The nose of a small camera drone needs a frame that closes the gap between its two body shells and holds a laser rangefinder behind a window. 50,000 a year.

Datum: centreline; height from the lower shell's top edge; depth forward from the upper shell's cut edge.
- Lower shell: 1.5 mm wall, front face at depth 8.6, about 50 mm wide, outside corners of 9 mm radius, open inside. The part must find its place on it without a jig.
- Upper shell: overhangs at height 14.4.
- Window: 42 x 11.6 x 1.2 mm, corners of 2.5 mm radius, centred at height 7.15, facing forward. It has two holes at that height for the rangefinder's lenses: 9.6 mm at x -3.2, through which the domed lens stands, and 3.2 mm at x 5.4.
- Rangefinder, 5 g: board 40 x 9.8 mm, front face at depth 1.6, 1.9 mm holes at x ±17.5, height 7.15. Its lens barrels, up to 9.3 mm across, span x -8 to 7 and reach depth 8.0; a domed lens 8.2 mm across, at x -3.2, reaches 9.7.
- The part may stand 2 mm proud of the nose.
- Visible surface; dry use, 60 °C storage.

The bezel carries only a 5 g sensor, so looks and fit decide it. I mould it in ABS as an open box with 1.2 mm walls, drawn forward so that the visible face has no parting line.

The front is 2.3 mm thick. A recess 1.2 mm deep takes the window flush, with 0.1 mm all round, and leaves a 1.1 mm ledge behind it for adhesive. A 27 x 10 mm opening through the ledge clears the lens barrels.

Two posts at x ±17.5 come back to the board's face at depth 1.6, with 1.36 mm pilots for 1.7 mm tapping screws driven from behind.

To locate it, two keels 1.2 mm thick hang 1.6 mm below the lower edge. Their front ends follow the inside of the shell's rounded corners with 0.15 mm of play, so they fix the part both sideways and forward while it is pressed forward. Nothing stops it sliding back, and the upper shell clears it there by only 0.1 mm, so it is held forward, by hand or with tape, until the glue grips. The left and right ends are bevelled, 2.2 mm in over 2.8 mm, to follow the rounded nose.

The part in CadQuery (millimetres):

```python
"""Bezel. The nose points to -y. The brief's height 0 is z = 53.5 here, and its depth 0 is y = -92.4."""

import math
import cadquery as cq

WALL, THIN, DRAFT = 1.5, 1.2, 1.0  # shells, smaller mouldings, degrees
SPLIT_FRONT = 53.5
CHIN_Z = 44
NOSE_Y = -101
HOOD_PLAN = [(25.2, NOSE_Y, 9), (30, -38, 2.5)]
BEZEL_TOP, BEZEL_BACK, BEZEL_FRONT = 67.8, -92.5, -101.8
WINDOW = (42, 11.6, 2.5)  # width, height, corner radius
EYE_Z = (SPLIT_FRONT + BEZEL_TOP) / 2
SMALL_BOSS_D = 4
RANGER_Y = -94
RANGER_SCREW_X = 17.5
KEEL_X = 21


def slope(degrees):
    return math.tan(math.radians(degrees))


def outline(x, y, z, width, height, r):
    """A rounded rectangle about (x, y, z), seen from the nose."""
    u, v = width / 2, height / 2
    m = r * (1 - math.sqrt(0.5))
    return (
        cq.Workplane("XZ", origin=(x, y, z))
        .moveTo(-u, -v + r)
        .threePointArc((-u + m, -v + m), (-u + r, -v))
        .lineTo(u - r, -v)
        .threePointArc((u - m, -v + m), (u, -v + r))
        .lineTo(u, v - r)
        .threePointArc((u - m, v - m), (u - r, v))
        .lineTo(-u + r, v)
        .threePointArc((-u + m, v - m), (-u, v - r))
        .close()
        .val()
    )


def bezel_skin(wall=0.0):
    """The bevelled outer form. With wall: the room inside it, open at the back."""
    back, front = -BEZEL_BACK, -BEZEL_FRONT - (1.1 if wall else 0)
    bevel, inset = 2.8, 2.2
    side, top = math.atan2(inset, bevel), math.atan2(0.07 * inset, bevel)

    def lean(depth):
        return wall + (depth - back) * slope(0.6)

    def bevelled(angle):
        return lean(end) + (bevel - wall) * math.tan(angle) + wall / math.cos(angle) - wall

    start, end = back - (1 if wall else 0), front - wall
    knee = front - bevel - wall * math.tan(side / 2)
    levels = [
        (start, lean(start), lean(start)),
        (knee, lean(knee), lean(knee)),
        (end, bevelled(side), bevelled(top)),
    ]
    wires = [
        outline(0, -depth, EYE_Z, 49.2 - 2 * dx, BEZEL_TOP - SPLIT_FRONT - 2 * dz, 2.5 - min(dx, dz))
        for depth, dx, dz in levels
    ]
    return cq.Workplane(obj=cq.Solid.makeLoft(wires, True))


face = -BEZEL_FRONT
width, height, radius = WINDOW
bezel = bezel_skin().cut(bezel_skin(THIN))

window = (
    cq.Workplane("XZ", origin=(0, -(face - THIN), EYE_Z))
    .box(width + 0.2, height + 0.2, THIN + 1, centered=(True, True, False))
    .edges("|Y")
    .fillet(radius)
)
opening = (
    cq.Workplane("XZ", origin=(0, -(face - 3), EYE_Z))
    .box(27, 10, 3, centered=(True, True, False))
    .edges("|Y")
    .fillet(1)
)
bezel = bezel.cut(window).cut(opening)

# screw bosses for the ranger, with cored holes for tapping screws
screws = [(0, RANGER_SCREW_X), (0, -RANGER_SCREW_X)]
screw = 1.7
bosses = (
    cq.Workplane("ZX", origin=(0, -(face - 1.5), EYE_Z))
    .pushPoints(screws)
    .circle((SMALL_BOSS_D + 0.1) / 2)
    .extrude(face - 1.5 + RANGER_Y, taper=DRAFT)
)
bezel = (
    bezel.union(bosses)
    .copyWorkplane(cq.Workplane("ZX", origin=(0, RANGER_Y, EYE_Z)))
    .pushPoints(screws)
    .cskHole(0.8 * screw, screw + 0.2, 90, depth=face - 2.4 + RANGER_Y)
)

# two keels locate it in the corners of the lower shell's nose
(nose_x, nose_y, nose_r), (rear_x, rear_y, rear_r) = HOOD_PLAN
gap = WALL + 0.15
hood = (
    cq.Workplane("XY", origin=(0, 0, SPLIT_FRONT + 1))
    .polyline([(nose_x, nose_y), (rear_x, rear_y), (-rear_x, rear_y), (-nose_x, nose_y)])
    .close()
    .offset2D(-gap)
    .extrude(CHIN_Z - SPLIT_FRONT - 1)
    .edges("|Z and <Y")
    .fillet(nose_r - gap)
    .edges("|Z and >Y")
    .fillet(rear_r - gap)
)
lean = (face + BEZEL_BACK) * slope(0.6)
keel = cq.Solid.makeLoft(
    [
        outline(KEEL_X, BEZEL_BACK, SPLIT_FRONT - 0.5, 1.2, 2.2, 0.4),
        outline(KEEL_X, -face, SPLIT_FRONT - 0.5, 1.2 - 2 * lean, 2.2 - 2 * lean, 0.4 - lean),
    ],
    True,
)
keel = cq.Workplane(obj=keel).intersect(hood)
bezel = bezel.union(keel).union(keel.mirror("YZ"))

result = bezel
```
